Design the stiffener between a robot's column and its foot plate. The column is a square steel tube, 200 mm wide with 8 mm walls, standing in the middle of a plate 320 mm square and 20 mm thick. That leaves a 60 mm ledge on each side. One stiffener stands at the middle of each side.

M16 bolts with 30 mm washers sit 60 mm to either side of that middle, 34 mm out from the column, and a socket must reach them. Above the plate, 190 mm of the column's face is free. The column is also welded to the plate all round, so expect a bead in the corner.

The arm can put 1150 N m on the foot in any direction, reversing with each move. We need 480 a year. The place is dry and enclosed.

Moment in any direction, on a plate that is bolted outside the column, calls for a rib that carries load from the tube's face out over the ledge. A flat triangle does that, laser-cut from 8 mm S235, the column wall's thickness, and welded on.

It is 52 mm wide, which leaves 8 mm of ledge for the weld at its toe, and 160 mm high, within the free 190. Both tips are blunt, 12 mm, so the weld can run round them without burning a sharp point away. An 8 mm chamfer at the inner corner clears the column's own bead.

If two opposite ribs carried the whole moment, each would take 1150 / 0.26 = 4.4 kN. Over the 44 x 8 mm that stands on the plate, this is 13 MPa. At 8 mm thick the rib also leaves about 40 mm to each washer, enough for a socket.

The part in build123d (millimetres):

```python
"""Gusset, drawn lying flat: x runs out from the column's face, y up from the foot plate."""

import math
from build123d import *

GUSSET_W, GUSSET_H, GUSSET_T = 52, 160, 8


def outline(corners, plane=Plane.XY):
    """A face through corners (u, v); a third number is a chamfer there, or a radius if it is negative."""
    spots, runs = [Vector(c[0], c[1]) for c in corners], []
    for k, corner in enumerate(corners):
        at, size = spots[k], corner[2] if len(corner) > 2 else 0
        back, on = (spots[k - 1] - at).normalized(), (spots[(k + 1) % len(spots)] - at).normalized()
        half = math.radians(back.get_angle(on)) / 2
        if size < 0:
            reach = -size / math.tan(half)
            runs.append([at + back * reach, at + (back + on).normalized() * (size - size / math.sin(half)), at + on * reach])
        else:
            runs.append([at + back * size, at + on * size] if size else [at])
    edges = []
    for run, following in zip(runs, runs[1:] + runs[:1]):
        if len(run) > 1:
            edges.append(Edge.make_line(*run) if len(run) == 2 else Edge.make_three_point_arc(*run))
        edges.append(Edge.make_line(run[-1], following[0]))
    return Face(Wire(edges)).moved(Location(plane))


with BuildPart() as piece:
    extrude(outline([(0, 0, 8), (GUSSET_W, 0), (GUSSET_W, 12), (12, GUSSET_H), (0, GUSSET_H)]), GUSSET_T, dir=(0, 0, 1))

result = piece.part
```
